Fragments of a burst centrifuge rotor can slide up the steel guard ring round the bowl, and this inward ledge near the ring's top must turn them back; a single 1.4 kg carrier brings up to 4.1 kJ. The ring's bore has a radius of 249.65 mm, and the bowl is lowered through the ledge afterwards with its taped coil, which reaches a radius of 235.4 mm and ends 15 mm below the ring's top, while the bowl's rim then covers the space at the level of that top. Two pipes leave the coil side by side, 70 mm to either side of one radius, and come down with the bowl; the finished space is filled with foam, and 2,000 are needed a year.

The ledge should reach in as far as the bowl allows. Between the ring's bore and the taped coil there are 14.2 mm. A bar 12.7 mm wide, with 0.05 mm of play at the ring, leaves 1.5 mm for the bowl to pass.

It is S235 flat bar, 12.7 x 6.35 mm, rolled on edge so that its wide side faces the fragments. The steel welds readily to the ring. The bar sits in the 15 mm between the coil's top and the bowl's rim, with its upper face 7 mm below the ring's top, which leaves a corner for the weld.

The hoop covers 310°. The pipes come down with the bowl, so a closed hoop would block them. The 50° opening reaches 100 mm to each side of its middle at the inner edge and clears the pipes, which lie at 70 mm. Fragments could pass there, so containment must be tested at the opening too. The lip is zinc-plated together with the ring after welding.

CAD program (build123d, mm):

```python
"""Guard lip. The z axis is the ring's axis, the ring's top lies at z = 298.29, and the opening for the pipes faces +y."""

from build123d import *

ARMOUR = 6.35
SLAB = 12.7
GUARD_R = 256
GUARD_BORE, GUARD_LIP_Z, GUARD_LIP_GAP = GUARD_R - ARMOUR, 288, 50
SIDE = Plane.XZ
GUARD_LIP_R = GUARD_BORE - SLAB / 2 - 0.05

with BuildPart() as lip:
    with BuildSketch(SIDE.rotated((0, 0, 90 + GUARD_LIP_GAP / 2))), Locations((GUARD_LIP_R, GUARD_LIP_Z)):
        Rectangle(SLAB, ARMOUR)
    revolve(revolution_arc=360 - GUARD_LIP_GAP)

result = lip.part
```
